Body of a 45 g toy jet with four lifting rotors. It gives the shape and the printed size, 250 long by 180 wide. In mm: x aft, z up from the floor, origin midway between front and rear rotors.
- Propellers 42 diameter, blades near z 35, at (±47.5, 0), (2, ±39).
- Chassis plate top z 27.2; posts 3.8 diameter at (±19, ±8) reach z 38.5 and take deck screws. Board notched round them, 40.4 × 22.6, with parts up to z 38. Two bosses 3.2 diameter at (16, ±13.4) reach z 30.8. Arms run along y 0 and x 2 to the rotors; the rear motor's leads climb over theirs to z 30.
- Leg sockets 4.8 square at (44.5, ±31), tops z 29.1, flanges z 26.2; 3 N upward each. A spring hook on each leg latches over the flange's outboard edge and reaches z 28.2.
- Nose gear: sole z 16.7, tongue 4.6 × 2 × 18 at x -89.5.
- Fin tabs 3.9 thick, 3.5 deep, at x 30.5 to 36.5 and 59 to 71, inner faces y ±23.8, roots z 39.5.
- Canopy from x -118 to -82.
- The long nose must not pull the balance forward.
- 100,000 yearly; survives knocks.

Low mass and repeated knocks point to expanded polypropylene, steam-moulded at 45 g a litre. It springs back where a stiff skin would crack.

The two-part mould closes at z 34 along the wing's edge and along the chine of the nose. The outline has 2° of draft each way. Lips and tips are about 3 thick, so that beads fill them.

The rotor openings are 46 across, 2 mm clear of the blade tips. A pocket 43.2 × 26 with its roof at z 38.5 covers the board. The roof rests on the posts, and the deck screws sink into it.

Solid cushions under the wing bear on the leg flanges and share a hard landing. Rails raised to z 39.5 leave 3 mm or more of foam under the fin tabs.

To keep the balance aft, the nose is hollowed under the canopy, in the spine and under the intakes. Solid foam remains round the nose gear's tongue. The deck's panel lines are only 0.5 deep.

CAD program (FreeCAD, mm):

```python
"""Airframe."""

import math
import FreeCAD as App
import Part
from FreeCAD import Vector

ROTOR_X, SIDE_X, SIDE_Y = 47.5, 2, 39
ROTORS = {"front": (-ROTOR_X, 0, 180, 1), "left": (SIDE_X, -SIDE_Y, 270, -1), "rear": (ROTOR_X, 0, 0, 1), "right": (SIDE_X, SIDE_Y, 90, -1)}
DUCT_D = 46
FOAM_DRAFT, BORE_DRAFT, FOAM_PARTING = 2, 1, 34
LIP_IN, LIP_OUT = (-94, 10), (-82.5, 28)
WING_PLAN = [(-94, 0), LIP_IN, LIP_OUT, (-44.5, 31), (6, 90), (31.5, 90), (41.5, 79.5), (56.5, 34), (76.5, 58), (93, 58), (100, 38), (88.5, 23), (78, 14), (80.5, 8), (78, 0)]
DECK_Y = (0, 4, 8, 12, 16, 24, 32, 45, 62, 92)
DECK_Z = {
    -100: (35.6, 35.6, 35.5, 35.4, 35.3, 35.2, 35.2, 35.2, 35.2, 35.2),
    -80: (40.4, 40.3, 39.8, 39.1, 38.3, 36.6, 35.2, 35.2, 35.2, 35.2),
    -60: (43.2, 43.0, 42.4, 41.5, 40.3, 37.8, 35.5, 35.2, 35.2, 35.2),
    -40: (44.1, 43.9, 43.4, 42.4, 41.1, 38.3, 36.1, 35.4, 35.2, 35.2),
    -20: (44.4, 44.4, 44.2, 43.2, 41.7, 38.7, 36.8, 35.8, 35.7, 35.2),
    0: (42.9, 43.7, 44.5, 43.4, 41.6, 39.0, 37.2, 36.2, 36.1, 35.4),
    20: (41.9, 43.1, 44.4, 43.6, 42.0, 39.0, 37.2, 36.3, 36.3, 35.7),
    40: (41.4, 42.5, 43.5, 42.9, 41.3, 38.8, 37.1, 36.3, 36.3, 35.7),
    60: (40.8, 41.4, 41.4, 40.4, 39.4, 38.2, 36.9, 36.3, 36.2, 35.7),
    80: (38.0, 38.4, 38.2, 37.4, 37.2, 36.9, 36.6, 36.3, 36.2, 35.7),
    100: (36.5, 36.5, 36.5, 36.5, 36.5, 36.5, 36.5, 36.3, 36.2, 35.7),
    120: (36.3, 36.3, 36.3, 36.3, 36.3, 36.3, 36.3, 36.3, 36.2, 35.7),
}
UNDER_Z = (32.8, 32.6, 32.2, 32, 32, 32, 32, 32, 32.5, 33.1, 33.3, 33.3)  # lips and tips are 3 thick
TIP_RISE = 0.5
NOSE = [(-150, 1.0, 31.1, 32.0, 32.9), (-149, 2.7, 29.3, 32.0, 34.3), (-146, 4.5, 27.5, 32.2, 35.9), (-140, 6.3, 25.7, 32.5, 38.1), (-132, 7.9, 23.9, 33.0, 40.5),
        (-122, 9.3, 22.3, 33.6, 43.2), (-112, 10.0, 21.2, 34.2, 45.5), (-102, 10.4, 20.6, 34.8, 47.6), (-92, 10.8, 20.4, 35.4, 49.2), (-82, 11.2, 20.6, 36.0, 50.2),
        (-72, 11.6, 21.6, 36.6, 49.2), (-62, 11.6, 23.0, 37.2, 47.0)]
CROWN_LEAN, KEEL_LEAN = 0.25, 0.12
SPINE_LINE_X, SPINE_LINE_Z = -76, 39.6
TAIL_CONE = [(66, 4.6, 34.5, 40.6), (72, 4.6, 33.6, 39.9), (78, 4.2, 33.4, 40.2), (82, 3.4, 33.4, 39.2), (85, 2.2, 33.5, 37.2)]  # x, half width, 1 above the bottom, top
BELLY = [(-96, 24.5, 18.5, 24.2), (-78, 27, 22, 24.4), (-60, 28.5, 24.5, 24.6), (-42, 29.5, 25.5, 25), (-24, 27, 21, 27.4), (-6, 22, 15, 31.5)]  # x, half width above and below, bottom
BELLY_TOP, INTAKE_SET_BACK, INTAKE_RAKE = 33.6, 0.5, 6
KEEL_L, KEEL_W, KEEL_R, KEEL_SLOPE = 53, 36.4, 6, 20  # the pad that the frame is glued to
RAIL_IN, RAIL_OUT, RAIL_TOP = 23.8, 30.8, 39.5
RAIL_PLAN = [(21.5, 22.5), (30, RAIL_IN), (83.5, RAIL_IN), (83.5, RAIL_OUT), (28, RAIL_OUT)]
POCKET_L, POCKET_W, POCKET_R, POCKET_TOP = 43.2, 26, 2.4, 38.5  # room for the board
ARM_SLOT_W, ARM_SLOT_TOP = 3, 31
FOAM_PLAY = 0.1
DECK_HOLE_D, DECK_SINK_D, DECK_SEAT_Z = 2.3, 3.8, 42.2
HOLLOW_PLAN, HOLLOW_TOP = [(-87, 11.5), (-83, 8), (-73.8, 8), (-66.2, 19.5), (-82.5, 18)], 33.4  # under the intakes, to lighten the nose
SPINE_HOLLOW_X, SPINE_HOLLOW, SPINE_HOLLOW_TOP = -77.4, (6.8, 8.8, 1.5), 44.4  # between them: length, width and corner
LINE_W, LINE_DEPTH = 0.7, 0.5
PANEL_LINES = [
    [(-16, 7.8), (16, 7.8)], [(22, 7.8), (28, 7.8)], [(-32, 14.6), (33, 14.6)], [(-88, 23.7), (-73.5, 22.2), (-53, 21.8)], [(-43, 21.4), (-9, 21)],
    [(-27, 16), (-31.5, 21.2)], [(-92.5, 14.2), (-82, 16)], [(-80.6, 16), (SPINE_LINE_X, 11.8)], [(-73, 15.5), (-63, 15.5)], [(-65.2, 23.3), (-66.9, 27.2), (-57.5, 27.4), (-56.8, 23.1)],
    [(-18, 30), (-41, 30), (6.6, 86.2), (26, 86.2), (42.5, 33)], [(35.6, 86.5), (51.5, 35)],
    [(59.5, 34), (77.8, 55.3), (91.5, 55.3), (97.2, 38.2), (87, 25)], [(73.8, 50.4), (93.6, 33.4)], [(68, 32.6), (84.5, 32.6), (89.5, 28.3)], [(78, 23.2), (73.5, 14.5)],
]
SEAMS, SEAM_W, SEAM_DEPTH = [(-22.6, 28), (-16.2, 15)], 0.4, 0.2  # two hairlines across the deck: x and length
LOUVRE_X, LOUVRE_Y, LOUVRE_TOOTH = (-19.2, -10.3, -5.2, -0.1, 5), (14.6, 13.5, 12.4, 11.3, 10.2), 0.45
HATCHES = [(-2.4, 0, 9.4, 8.6, 1.6), (12, 0, 4, 8.6, 1.6), (17, 11.9, 12, 3.2, 1.5), (-32.2, 26.5, 16, 3.6, 1.7)]  # x, y, length, width, corner
CANOPY_EDGE = [(-124, 52), (-115, 40), (-82.8, 44), (-82.3, 56), (-124, 56)]  # its cut-out, seen from the side
CANOPY_SEAM = 0.4
CANOPY_CORNER = 2
WELL_X, WELL_L, WELL_W, WELL_FLOOR, WELL_DRAFT = -103.5, 16, 8.6, 25.8, 1.5  # ahead of the nose gear
STEP_X, STEP_FLOOR = -94, 38  # its shallow part over the nose gear
FIN_TABS, TAB_T, TAB_DEPTH = [(30.5, 36.5), (59, 71)], 3.9, 3.5
CELL_L = 28
CELL_X = 9.6
CELL_REAR = CELL_X + CELL_L / 2
WALL, PLATE_T, DRAFT, DEEP_DRAFT, LEAD_IN = 0.9, 1, 1, 0.6, 0.3
SPLIT_Z = 26.2
FRAME_TOP = SPLIT_Z + PLATE_T
BOX_END = CELL_REAR + 6.9
BOX_W = 22.8
FRAME_PLAN = [(-23.4, 9.6), (-27, 12.2), (-27, 17), (-7, 17), (-7, BOX_W / 2), (-2, BOX_W / 2), (-2, 15), (20, 15), (23, BOX_W / 2), (BOX_END, BOX_W / 2)]  # its margin is the glue land
GRIP_L = 2.9
POST_X = 19
POST_Y = 8
LUG_X = 16
LUG_Y = 13.4
BOSS_D = 3.2
NOSE_WHEEL_X = -89.5
MAIN_X, MAIN_Y = 44.5, 31  # the main legs stand under the wing roots
TENON = 3
LEG_SOCKET = TENON + 2 * WALL
LEG_SOCKET_TOP = SPLIT_Z + GRIP_L
LEDGE_Y = 3.2
FLANGE_W, CUSHION_SLOPE = 11.4, 10  # a flange round each socket bears on a foam cushion under the wing
POD_TOP = 23.5
POD_PLAN = [(-112, 3.5), (-104, 3.5), (-104, 5), (-95, 5), (-95, 4.3), (-84, 4.3)]
POD_SIDE = [(-113, 20), (-109.5, 15.8), (-106, 13.8), (-104, 15.2), (-102, 14), (-94.5, 17), (-94.2, 16.7), (-83, 16.7)]
SOLE_TOP = POD_SIDE[-1][1]
TONGUE_L, TONGUE_T, TONGUE_H = 4.6, 2, 18  # the nose gear's tongue is glued in solid foam
POSTS = [(i * POST_X, j * POST_Y) for i in (-1, 1) for j in (-1, 1)]
LEGS = [(MAIN_X, -MAIN_Y), (MAIN_X, MAIN_Y)]
UP = Vector(0, 0, 1)


def both_sides(half):
    """A whole outline, anticlockwise, from the points of its right half, nose first."""
    return [(x, -y) for x, y in half] + [(x, y) for x, y in half[::-1] if y]


def rectangle(x, y, length, width):
    """The corners of a rectangle centred on x, y, anticlockwise."""
    return [(x + i * length / 2, y + j * width / 2) for i, j in ((-1, -1), (1, -1), (1, 1), (-1, 1))]


def joined(corners):
    """A closed wire through corners, each a single point or the three points of an arc."""
    edges = []
    for corner, following in zip(corners, corners[1:] + corners[:1]):
        if len(corner) == 3:
            edges.append(Part.Arc(*corner).toShape())
        edges.append(Part.LineSegment(corner[-1], following[0]).toShape())
    return Part.Wire(edges)


def outline(points, z, inset=0.0, radius=0.0):
    """An anticlockwise polygon at height z, its corners rounded to radius, then all of it set in by inset."""
    points = [Vector(x, y, z) for x, y in points]
    inward = [UP.cross(b - a).normalize() for a, b in zip(points, points[1:] + points[:1])]
    corners = []
    for i, point in enumerate(points):
        m, n = inward[i - 1], inward[i]
        mitre = (m + n) * (1 / (1 + m.dot(n)))
        if radius:
            center, r = point + mitre * radius, radius - inset
            corners.append((center - m * r, center - (m + n).normalize() * r, center - n * r))
        else:
            corners.append((point + mitre * inset,))
    return joined(corners)


def stroke(run, width, z):
    """The outline of a round-ended strip along a run of points."""
    points = [Vector(x, y, z) for x, y in run]
    path = points + points[-2:0:-1]  # there and back
    ways = [(b - a).normalize() for a, b in zip(path, path[1:] + path[:1])]
    corners = []
    for i, point in enumerate(path):
        m, n = ways[i - 1].cross(UP), ways[i].cross(UP)
        if m.cross(n).z > -1e-6:  # round the ends and the outside of bends
            middle = (ways[i - 1] - ways[i]).normalize()
            corners.append((point + m * (width / 2), point + middle * (width / 2), point + n * (width / 2)))
        else:
            corners.append((point + (m + n) * (width / 2 / (1 + m.dot(n))),))
    return joined(corners)


def prism(wire, height):
    return Part.Face(wire).extrude(Vector(0, 0, height))


def strokes(runs, width):
    """Round-ended strips along runs of points, standing on the parting."""
    return [prism(stroke(run, width, FOAM_PARTING), 15) for run in runs]


def extrude_drafted(points, z, amount, angle, radius=0.0):
    """Extrudes a polygon along Z with draft: a positive angle narrows it as it goes."""
    inset = abs(amount) * math.tan(math.radians(angle))
    return Part.makeLoft([outline(points, z, 0, radius), outline(points, z + amount, inset, radius)], True, True)


def extrude_side(points, half):
    """Extrudes a polygon seen from the side, half to each side."""
    points = [Vector(x, -half, z) for x, z in points]
    return Part.Face(Part.makePolygon(points + points[:1])).extrude(Vector(0, 2 * half, 0))


def smooth_loft(sections):
    return Part.makeLoft(sections, True, False, False, 8)


def bow(x, half, base, top, lean):
    """An arch across the fuselage at x, from height base to top; lean tips its feet inward."""
    pull = base + (top - base) * 4 / 3
    curve = Part.BezierCurve()
    curve.setPoles([Vector(x, half, base), Vector(x, half * (1 - lean), pull), Vector(x, -half * (1 - lean), pull), Vector(x, -half, base)])
    return curve.toShape()


def deck_body(sunk=0.0):
    """The wing's skin before it is trimmed to the plan; sunk lowers it to the floor of the panel lines."""
    ys, sections = [float(y) for y in [-y for y in DECK_Y[:0:-1]] + list(DECK_Y)], []
    tip, knee = DECK_Y[-1], DECK_Y[-2]
    for (x, heights), under in zip(DECK_Z.items(), UNDER_Z):
        under -= 20 * sunk
        top = [Vector(x, y, z - sunk) for y, z in zip(ys, heights[:0:-1] + heights)]
        below = [top[-1], Vector(x, tip, under + TIP_RISE), Vector(x, knee, under), Vector(x, -knee, under), Vector(x, -tip, under + TIP_RISE), top[0]]
        curve = Part.BSplineCurve()
        curve.interpolate(Points=top, Parameters=ys)
        sections.append(Part.Wire([curve.toShape()] + Part.makePolygon(below).Edges))
    return smooth_loft(sections)


def nose_body():
    return smooth_loft([Part.Wire([bow(x, half, chine, crown, CROWN_LEAN), bow(x, -half, chine, keel, KEEL_LEAN)]) for x, half, keel, chine, crown in NOSE])


def canopy_cutout(seam=0.0):
    cutout = extrude_side([(x + seam * (x > -100), z) for x, z in CANOPY_EDGE], 30)
    corner = Vector(CANOPY_EDGE[2][0] + seam, 0, CANOPY_EDGE[2][1])
    return cutout.makeFillet(CANOPY_CORNER, [e for e in cutout.Edges if e.CenterOfMass.distanceToPoint(corner) < 0.01])


def panel_lines():
    """The cutter for the lines, louvres and hatches of the deck."""
    louvres = [[(x + LOUVRE_TOOTH * (-1) ** k, y) for k, y in enumerate(LOUVRE_Y)] for x in LOUVRE_X]
    lines = strokes(PANEL_LINES + louvres, LINE_W)
    for x, y, length, width, corner in HATCHES:
        plan = rectangle(x, y, length, width)
        lines.append(prism(outline(plan, FOAM_PARTING, 0, corner), 15).cut(prism(outline(plan, FOAM_PARTING, LINE_W, corner), 15)))
    lines += [line.mirror(Vector(0, 0, 0), Vector(0, 1, 0)) for line in lines if line.BoundBox.YMin > 0]
    return lines[0].multiFuse(lines[1:]).cut(deck_body(LINE_DEPTH))


def hairlines():
    """The cutter for the fine seams across the deck."""
    seams = strokes([[(x, -length / 2), (x, length / 2)] for x, length in SEAMS], SEAM_W)
    return seams[0].multiFuse(seams[1:]).cut(deck_body(SEAM_DEPTH))


def pod_form():
    """The stepped pod under the nose."""
    form = extrude_drafted(both_sides(POD_PLAN), POD_TOP, -12, DRAFT)
    return form.common(extrude_side(POD_SIDE + [(POD_SIDE[-1][0], POD_TOP + 2), (POD_SIDE[0][0], POD_TOP + 2)], 10))


def leg_flanges():
    """The flanges round the leg sockets, in plan; the outboard edge is the ledge for the hook."""
    width = FLANGE_W / 2 + LEDGE_Y
    return [rectangle(x, y + math.copysign(LEDGE_Y - width / 2, -y if LEDGE_Y < width / 2 else y), FLANGE_W, width) for x, y in LEGS]


def make_airframe():
    sections = []
    for x, above, below, z in BELLY:
        points = [Vector(x, above, BELLY_TOP), Vector(x, below, z), Vector(x, -below, z), Vector(x, -above, BELLY_TOP)]
        sections.append(Part.makePolygon(points + points[:1]))
    belly = smooth_loft(sections)
    # raked intake mouths
    mouths = Part.Face(outline(both_sides([(-110, LIP_OUT[1]), LIP_OUT, LIP_IN]), FOAM_PARTING))
    mouths.translate(Vector(INTAKE_SET_BACK, 0, 0))
    belly = belly.cut(mouths.extrude(Vector(15 * math.tan(math.radians(INTAKE_RAKE)), 0, -15)))

    nose = nose_body().fuse(pod_form())
    # the line round the spine
    spine_line = Part.makeBox(LINE_W, 30, 15, Vector(SPINE_LINE_X - LINE_W / 2, -15, SPINE_LINE_Z))
    nose = nose.cut(spine_line.cut(nose_body().translated(Vector(0, 0, -1.5 * LINE_DEPTH))))
    nose = nose.cut(canopy_cutout(CANOPY_SEAM))

    # wings and tailplanes, drafted both ways from the parting
    upper, lower = [extrude_drafted(both_sides(WING_PLAN), FOAM_PARTING, reach, FOAM_DRAFT) for reach in (12, -4)]
    airframe = upper.fuse(lower).removeSplitter().common(deck_body())
    airframe = airframe.fuse(belly).fuse(nose)
    airframe = airframe.fuse(smooth_loft([Part.Wire([bow(x, half, FOAM_PARTING, top, KEEL_LEAN), bow(x, -half, FOAM_PARTING, low - 1, KEEL_LEAN)]) for x, half, low, top in TAIL_CONE]))
    airframe = airframe.fuse(extrude_drafted(rectangle(0, 0, KEEL_L, KEEL_W), FRAME_TOP, FOAM_PARTING - FRAME_TOP - 1, -KEEL_SLOPE, KEEL_R))
    for flange in leg_flanges():  # cushions over the main legs
        airframe = airframe.fuse(extrude_drafted(flange, SPLIT_Z, FOAM_PARTING - SPLIT_Z - 1, -CUSHION_SLOPE, 1.5))
    for side in (-1, 1):  # fin rails and their slots
        rail = [(x, side * y) for x, y in RAIL_PLAN[::side]]
        airframe = airframe.fuse(extrude_drafted(rail, FOAM_PARTING + 1, RAIL_TOP - FOAM_PARTING - 1, FOAM_DRAFT))
        for start, end in FIN_TABS:
            slot = rectangle((start + end) / 2, side * (RAIL_IN + TAB_T / 2), end - start + FOAM_PLAY, TAB_T + FOAM_PLAY)
            airframe = airframe.cut(extrude_drafted(slot, RAIL_TOP - TAB_DEPTH - FOAM_PLAY, TAB_DEPTH + 1, -BORE_DRAFT))
    airframe = airframe.removeSplitter()

    flare = 20 * math.tan(math.radians(BORE_DRAFT))
    for x, y, *_ in ROTORS.values():  # rotor ducts
        airframe = airframe.cut(Part.makeCone(DUCT_D / 2, DUCT_D / 2 + flare, 20, Vector(x, y, FOAM_PARTING)))
        airframe = airframe.cut(Part.makeCone(DUCT_D / 2 + flare, DUCT_D / 2, 20, Vector(x, y, FOAM_PARTING - 20)))

    # board pocket
    airframe = airframe.cut(extrude_drafted(rectangle(0, 0, POCKET_L, POCKET_W), SPLIT_Z, POCKET_TOP - SPLIT_Z, BORE_DRAFT, POCKET_R))
    # a slot over each arm, and room for the frame's bosses
    depth = ARM_SLOT_TOP - SPLIT_Z
    for arm in (rectangle(0, 0, 2 * ROTOR_X, ARM_SLOT_W), rectangle(SIDE_X, 0, ARM_SLOT_W, 2 * SIDE_Y)):
        airframe = airframe.cut(extrude_drafted(arm, SPLIT_Z, depth, BORE_DRAFT))
    lugs, lug_w = [(LUG_X, -LUG_Y), (LUG_X, LUG_Y)], BOSS_D + 4 * FOAM_PLAY
    lug_top_w = lug_w - 2 * depth * math.tan(math.radians(BORE_DRAFT))
    airframe = airframe.cut(Part.makeLoft([stroke(lugs, lug_w, SPLIT_Z), stroke(lugs, lug_top_w, ARM_SLOT_TOP)], True, True))
    # seat of the frame's front corners
    airframe = airframe.cut(prism(outline(both_sides(FRAME_PLAN), FRAME_TOP, -3 * FOAM_PLAY), -2))
    for x, y in LEGS:  # seats of the leg sockets, open toward the hooks
        shift = FLANGE_W / 2 - LEG_SOCKET / 2 - FOAM_PLAY
        seat = rectangle(x, y + math.copysign(shift, y), LEG_SOCKET + 2 * FOAM_PLAY, FLANGE_W)
        airframe = airframe.cut(extrude_drafted(seat, LEG_SOCKET_TOP, -4, -BORE_DRAFT))
    for x, floor in ((WELL_X, WELL_FLOOR), (STEP_X, STEP_FLOOR)):  # a well under the canopy lightens the nose
        airframe = airframe.cut(extrude_drafted(rectangle(x, 0, WELL_L, WELL_W), floor, 20, -WELL_DRAFT, 3))
    length, width, corner = SPINE_HOLLOW
    airframe = airframe.cut(extrude_drafted(rectangle(SPINE_HOLLOW_X, 0, length, width), SPINE_HOLLOW_TOP, -26, -DEEP_DRAFT, corner))
    hollow = extrude_drafted(HOLLOW_PLAN, HOLLOW_TOP, -15, -BORE_DRAFT, 1.5)
    airframe = airframe.cut(hollow).cut(hollow.mirror(Vector(0, 0, 0), Vector(0, 1, 0)))
    # socket of the nose gear's tongue
    tongue = rectangle(NOSE_WHEEL_X, 0, TONGUE_L + FOAM_PLAY, TONGUE_T + FOAM_PLAY)
    airframe = airframe.cut(extrude_drafted(tongue, SOLE_TOP, TONGUE_H + LEAD_IN, DEEP_DRAFT, 0.5))
    for x, y in POSTS:  # sunk deck screws
        airframe = airframe.cut(Part.makeCylinder(DECK_SINK_D / 2, 4, Vector(x, y, DECK_SEAT_Z)))
        airframe = airframe.cut(Part.makeCone(DECK_HOLE_D / 2 + 0.1, DECK_HOLE_D / 2, 5, Vector(x, y, DECK_SEAT_Z - 5)))
    airframe = airframe.cut(panel_lines())
    airframe = airframe.cut(hairlines())
    return airframe.removeSplitter()


result = make_airframe()
Part.show(result)
```
